Lower rear cover of a hotel delivery robot, 3,000 a year. Zero: floor under the body's middle, y rearward. Skin in plan: 450 x 520, sides R1500, ends R2000, corners R75; z 30 to 281. At y = 0 the front cover's tongue, 1.4 thick and 11 long, lies 1.6 inside the skin at +x; it takes the same at -x. Shoulder screws (5 mm) cross there at y = 5 and -5, z 69 and 219. A floor plate ends 14 inside the skin, z 96 to 104. Behind sit: stop button (22 mm bush, head 30 wide, 39 tall, hit with 200 N), x 0, z 162, never proud; sonar 54 x 22, z 207; toggles needing access, x ±26, z 240, y 222; 40 mm speakers, y 150, z 126; lamp boards, x ±138, y 224; M12 and M8 fittings at +x, y 21 and 41, z 264. A pressure-sensitive rubber edge, 8 tall, is stuck round the outside of the hem; its 2.5 mm lead comes in at x 48, z 34.

One cover has to reach many fittings, so I mould it in ABS, 3 mm thick, along the direction of travel. Nearly every opening then lies in the pull. Only the speaker fields need slides: 91 holes of 2 mm on each side. The seam and fitting holes are drilled afterwards.

The sides meet the front cover in half-laps, with a rebate at +x and a tongue at -x. Holes of 5.3 leave the shoulder screws free. Four notched ribs slide on to the floor plate's edge and hold the cover's end in height.

The stop button stands in a well 40 deep, so its 39 mm head stays just inside the skin. The well narrows from 55 to 44, which leaves 12 mm round the head at the mouth for fingers and gives ample draft. The toggles lie behind a groove 30 deep, with an opening of 104 x 22 in its floor. Posts carry the lamp boards, and rebated windows at the corners take their lenses.

The part in build123d (millimetres):

```python
"""Rear skirt."""

import functools
import math
from build123d import *

HALF_W, HALF_L = 225, 260
SIDE_R, END_R, CORNER_R = 1500, 2000, 75
WALL = 3  # of all covers
DRAFT = 0.6  # degrees
SLOPE = math.tan(math.radians(DRAFT))
COVE = WALL / 2
SEAM = 0.6  # gap between two covers
SKIRT_Z, COLLAR_Z = 30, 281
BUMPER_LEAD_X, BUMPER_NOTCH = 48, (4, 6)  # the lead of the rubber edge round the hem passes this notch
SEAM_SCREW_Y, SEAM_SCREW_Z = 5, (69, 219)
LAP_W, LAP_PLAY, LAP_HOLE = 11, 0.1, 5.3  # the skirts meet in half-laps, and the seam screws pass through both
SOUND_AT, SOUND_HOLE, SOUND_PITCH, SOUND_RINGS = (150, 126), 2, 4.3, 5  # pierced fields in front of the speakers
GROOVE_Z, GROOVE_END_Y, GROOVE_DEPTH = (227, 253), 130, 30
FLAP_Z = sum(GROOVE_Z) / 2
FLAP_HOLE = (104, 22)
BROW_Z, BROW_X, BROW_R, SCALLOP_Z, SCALLOP_X = 189, 94, 14, 98, 38
SCALLOP_LEAN, FLANK_ANGLE = 3.5, 36  # degrees
LIGHT_Z, LIGHT_X, LIGHT_Y = (161, 185), (85, 100), (200, 186)  # lower and upper edge
LENS_LEDGE = 2.5
LENS_T = 1.6
LIGHT_TIP_R = 4
STOP_Z, STOP_WELL_D, STOP_WELL_DEPTH, STOP_HOLE = 162, (55, 44), 40, 22.3  # IEC 60947-5-1 panel hole
SONAR_SIZE = (54, 22)
REAR_SONAR_Z = 207
SONAR_DISH, SONAR_DISH_DEPTH = (68, 29), 0.9  # round the sonar's opening
FITTINGS_Z, JACK_Y, JACK_D = 264, 41, 8  # charging socket in the left collar, bush M8
BUTTON_Y = 21
BUTTON_D = 12
LUG_X, LUG_Y, LUG_SIZE = (60, 110), 236, (1.3, 28)  # notched ribs that slide on to the edge of the bottom plate
LAMP_X = 138
LAMP_Y = 224
LAMP_PITCH = 50
LAMP_SCREW_Z = 149
PLATE_Z, PLATE_T, PLATE_INSET = 96, 8, 14
LOW = (Align.CENTER, Align.CENTER, Align.MIN)
CUT, KEEP = Mode.SUBTRACT, Mode.INTERSECT


def at_x(x):
    """Sketch plane with (y, z); it extrudes toward +x."""
    return Plane.YZ.offset(x)


def at_y(y):
    """Sketch plane with (x, z); it extrudes toward -y."""
    return Plane.XZ.offset(-y)


def at_z(z):
    return Plane.XY.offset(z)


def both(half):
    return (-half, half)


def outline(plane, points, radius=0, grow=0):
    """A polygon, with its corners rounded or its sides moved outward."""
    area = sum(a[0] * b[1] - a[1] * b[0] for a, b in zip(points, [*points[1:], points[0]]))
    with BuildSketch(plane) as sketch:
        Polygon(*(points if area > 0 else points[::-1]), align=None)
        if grow:
            offset(amount=grow, kind=Kind.INTERSECTION)
        if radius:
            fillet(sketch.vertices(), radius)
    return sketch.sketch


def pads(plane, centres, width, height, radius=0):
    """Rectangles; a radius of half the height makes them ovals."""
    with BuildSketch(plane) as sketch:
        with Locations(*centres):
            if radius >= height / 2:
                SlotOverall(width, height)
            elif radius:
                RectangleRounded(width, height, radius)
            else:
                Rectangle(width, height)
    return sketch.sketch


def discs(plane, centres, diameter):
    with BuildSketch(plane) as sketch:
        with Locations(*centres):
            Circle(diameter / 2)
    return sketch.sketch


def plan(inset, z):
    """The body's outline, moved inward by inset."""
    side, end = Vector(HALF_W - SIDE_R, 0), Vector(0, HALF_L - END_R)
    a, b, apart = SIDE_R - CORNER_R, END_R - CORNER_R, (end - side).length
    turn = math.degrees(math.acos((a * a + apart * apart - b * b) / (2 * a * apart)))
    corner = side + (end - side).normalized().rotate(Axis.Z, turn) * a
    p = side + (corner - side).normalized() * (SIDE_R - inset)
    q = end + (corner - end).normalized() * (END_R - inset)
    with BuildSketch(at_z(z)) as sketch:
        with BuildLine():
            for s in (1, -1):
                ThreePointArc((s * p.X, -s * p.Y), (s * (HALF_W - inset), 0), (s * p.X, s * p.Y))
                RadiusArc((s * p.X, s * p.Y), (s * q.X, s * q.Y), inset - CORNER_R)
                ThreePointArc((s * q.X, s * q.Y), (0, s * (HALF_L - inset)), (-s * q.X, s * q.Y))
                RadiusArc((-s * q.X, s * q.Y), (-s * p.X, s * p.Y), inset - CORNER_R)
        make_face()
    return sketch.sketch


@functools.cache
def column(inset, z0=-60, z1=1150):
    with BuildPart() as body:
        extrude(plan(inset, z0), z1 - z0)
    return body.part


def band(z0, z1, y0, y1, slope):
    """A layer across the whole width: z0 to z1 at y0, opening by slope toward y1."""
    rise = abs(y1 - y0) * slope
    with BuildPart() as layer:
        extrude(outline(at_x(0), [(y0, z0), (y1, z0 - rise), (y1, z1 + rise), (y0, z1)]), HALF_L + 60, both=True)
    return layer.part


def mirrored(half):
    """A line or outline from its half at +x."""
    return [(-x, y) for x, y in half[::-1]] + half


def ring(centre, diameter, count, start):
    turns = [math.radians(start + k * 360 / count) for k in range(count)]
    return [(centre[0] + diameter / 2 * math.cos(a), centre[1] + diameter / 2 * math.sin(a)) for a in turns]


RIGHT = (1, 0, 0)
AHEAD = (0, 1, 0)
SIDES = (-1, 1)  # -x, +x: the robot's right and left, as y points rearward


def facing(point, way):
    """A place whose z points along way."""
    return Plane(point, x_dir=AHEAD if abs(Vector(way).X) > 0.9 else RIGHT, z_dir=way).location


BUTTON_PLACE = Pos(HALF_W, 0, FITTINGS_Z) * Rot(0, 0, DRAFT) * facing((0, BUTTON_Y, 0), RIGHT)
JACK_PLACE = Pos(HALF_W - SIDE_R, 0, FITTINGS_Z) * Rot(0, 0, math.degrees(JACK_Y / SIDE_R)) * facing((SIDE_R, 0, 0), RIGHT)
FITTING_HOLES = [(Plane(BUTTON_PLACE), BUTTON_D + 0.2), (Plane(JACK_PLACE), JACK_D + 0.2)]
LAP_HOLES = [Plane(facing((s * HALF_W, s * SEAM_SCREW_Y, z), (s, 0, 0))) for s in SIDES for z in SEAM_SCREW_Z]


@functools.cache
def scallop_body(inset):
    """The face under the lights, which leans in toward the brow and fades out on the sides."""
    return column(inset - 0.5, 60, 230).translate((0, -0.5, 0)).rotate(Axis((0, HALF_L, SCALLOP_Z), (1, 0, 0)), SCALLOP_LEAN)


def seam_draft(inset):
    """What the skirts' sides keep within, so that they have draft beside the seam."""
    with BuildPart() as wedge:
        extrude(outline(at_z(-60), mirrored([(HALF_W - inset + 300 * SLOPE, -300), (HALF_W - inset - 300 * SLOPE, 300)])), 440)
    return wedge.part


@functools.cache
def skirt_body(inset):
    field = [(10, SCALLOP_Z - 10), (HALF_L, SCALLOP_Z - 10), (HALF_L, BROW_Z), (10, BROW_Z)]
    foot, head = (Vector(x, HALF_L - x * x / (2 * END_R), z) for x, z in ((SCALLOP_X, SCALLOP_Z), (BROW_X, BROW_Z)))
    flank = Plane(foot, z_dir=Vector(AHEAD).cross(head - foot).rotate(Axis((0, 0, 0), head - foot), FLANK_ANGLE))
    with BuildPart() as scallop:
        extrude(outline(at_y(HALF_L + 1), field, grow=inset), 130, taper=DRAFT)
        split(bisect_by=flank.offset(-inset))  # the bevelled flank of the V
        fillet(scallop.faces().filter_by(flank)[0].edges().sort_by(Axis.Z)[-1], BROW_R + inset)
        add(scallop_body(inset), mode=CUT)
    with BuildPart() as body:
        add(column(inset, -60, 380))
        add(seam_draft(inset), mode=KEEP)
        add([scallop.part, scallop.part.mirror(Plane.YZ)], mode=CUT)
    return body.part


def light_field(grow, tip=LIGHT_TIP_R):
    """What a light's window cuts out of the +x corner."""
    (z0, z1), (x0, x1), (y0, y1) = LIGHT_Z, LIGHT_X, LIGHT_Y
    with BuildPart() as field:
        with BuildSketch(at_y(HALF_L)) as window:
            add(outline(Plane.XY, [(x0, z0), (HALF_L, z0), (HALF_L, z1), (x1, z1)], grow=grow))
            fillet(window.vertices().sort_by_distance((x0, z0))[0], tip)
            fillet(window.vertices().sort_by_distance((x1, z1))[0], BROW_R + grow)
        extrude(amount=100, taper=DRAFT)
        extrude(outline(at_x(0), [(y0 + 3, z0 - 5), (300, z0 - 5), (300, z1 + 5), (y1 - 3, z1 + 5)], grow=grow), 300, mode=KEEP)
    return field.part


def sonar_field(x, z, grow=0, back=HALF_L - 45):
    """An oval that widens inward."""
    w, h = (v + 2 * grow for v in SONAR_SIZE)
    with BuildPart() as field:
        extrude(pads(at_y(HALF_L + 1), [(x, z)], w, h, h / 2), HALF_L + 1 - back, taper=-DRAFT)
    return field.part


@functools.cache
def rear_skirt_body(inset):
    mouth, floor = STOP_WELL_D
    with BuildPart() as groove:
        add(band(GROOVE_Z[0] - inset, GROOVE_Z[1] + inset, GROOVE_END_Y - inset, 300, SLOPE))
        add(column(GROOVE_DEPTH + inset), mode=CUT)
        fillet([e for e in groove.edges() if any(column(0).is_inside(v) for v in e.vertices())], COVE + inset)
    with BuildPart() as well:
        with Locations(Plane((0, HALF_L + 1, STOP_Z), z_dir=(0, -1, 0))):
            Cone(mouth / 2 + inset, floor / 2 + inset, STOP_WELL_DEPTH + 1 + inset, align=LOW)
        fillet(well.edges().sort_by(Axis.Y)[0], COVE + inset)
    with BuildPart() as body:
        add(skirt_body(inset))
        add(groove.part, mode=CUT)
        if inset == WALL:
            fillet(body.edges(Select.NEW), COVE)
        add(well.part, mode=CUT)
        fillet(body.edges(Select.NEW), COVE if inset else 2)
        if not inset:  # round the groove's lips
            level = [e for e in body.edges() if e.length > 30 and min(abs(e.center().Z - z) for z in GROOVE_Z) < 2]
            fillet([e for e in level if e.center().Y > GROOVE_END_Y + 5 and not column(1).is_inside(e.center())], 2)
    return body.part


def skirt_shell(body, drilled):
    """What both skirts have: wall, light windows, posts for the light boards, notched ribs, a rebate at +x and a tongue at -x."""
    lamp_posts = [(s * (LAMP_X + d), LAMP_SCREW_Z) for s in (-1, 1) for d in both(LAMP_PITCH / 2)]
    middle, jaw = PLATE_Z + PLATE_T / 2, PLATE_T / 2 + 0.2
    lap, inner, taper = HALF_W - WALL / 2, HALF_W - WALL, LAP_W * SLOPE
    with BuildPart() as notch:
        half = [(LUG_Y - 1, jaw + 3), (LUG_Y + 3, jaw), (HALF_L, jaw - 0.2)]
        extrude(outline(at_x(0), [(y, middle - h) for y, h in half] + [(y, middle + h) for y, h in half[::-1]]), HALF_W, both=True)
        add(column(PLATE_INSET - 0.3), mode=KEEP)
    with BuildPart() as inside:
        extrude(pads(at_y(LUG_Y), [(s * x, middle) for s in SIDES for x in LUG_X], *LUG_SIZE), LUG_Y - HALF_L, taper=-DRAFT)
        add(notch.part, mode=CUT)
        extrude(discs(at_y(LAMP_Y), lamp_posts, 6), LAMP_Y - HALF_L, taper=-DRAFT)
        extrude(discs(at_y(LAMP_Y), lamp_posts, 2.4), -24, taper=DRAFT, mode=CUT)
        add(skirt_body(WALL / 2), mode=KEEP)
    with BuildPart() as window:
        add(light_field(0))
        add(scallop_body(LENS_T), mode=CUT)
        add(light_field(-LENS_LEDGE))
    with BuildPart() as shell:
        add(body(0))
        add(body(WALL), mode=CUT)
        add(band(SKIRT_Z, COLLAR_Z, SEAM / 2, 300, 0), mode=KEEP)
        add([window.part, window.part.mirror(Plane.YZ)], mode=CUT)
        add(inside.part)
        extrude(outline(at_z(SKIRT_Z), [(inner - 1, 0), (lap, 0), (lap - taper, LAP_W + SEAM), (inner - 1, LAP_W + SEAM)]), COLLAR_Z - SKIRT_Z, mode=CUT)
        tongue = [(-inner, SEAM / 2), (LAP_PLAY - lap, SEAM / 2), (LAP_PLAY - lap + taper, 1 - LAP_W), (LAP_PLAY - lap + 0.5, -LAP_W), (-inner - taper, -LAP_W)]
        extrude(outline(at_z(COLLAR_Z), tongue), SKIRT_Z + 8 - COLLAR_Z)
        extrude(pads(at_y(HALF_L), [(BUMPER_LEAD_X, SKIRT_Z)], BUMPER_NOTCH[0], 2 * BUMPER_NOTCH[1], 1.5), 2 * WALL, mode=CUT)
        if drilled:
            for plane in LAP_HOLES:
                extrude(discs(plane, [(0, 0)], LAP_HOLE), -WALL - 1, mode=CUT)
    return shell.part


drilled = True

sound_holes = [SOUND_AT, *[p for k in range(1, SOUND_RINGS + 1) for p in ring(SOUND_AT, 2 * k * SOUND_PITCH, 6 * k, 0)]]
with BuildPart() as skirt:
    add(skirt_shell(rear_skirt_body, drilled))
    extrude(discs(at_x(0), sound_holes, SOUND_HOLE), HALF_W, both=True, mode=CUT)
    extrude(pads(at_y(HALF_L - GROOVE_DEPTH + 1), [(0, FLAP_Z)], *FLAP_HOLE, 4), 2 * WALL, mode=CUT)
    extrude(pads(at_y(HALF_L + 0.1), [(0, REAR_SONAR_Z)], *SONAR_DISH, SONAR_DISH[1] / 2), SONAR_DISH_DEPTH + 0.1, taper=55, mode=CUT)
    add(sonar_field(0, REAR_SONAR_Z, back=HALF_L - 6), mode=CUT)
    extrude(discs(at_y(HALF_L - STOP_WELL_DEPTH), [(0, STOP_Z)], STOP_HOLE), WALL, mode=CUT)
    if drilled:
        for plane, d in FITTING_HOLES:
            extrude(discs(plane, [(0, 0)], d), 2 * WALL, both=True, mode=CUT)

result = skirt.part
```
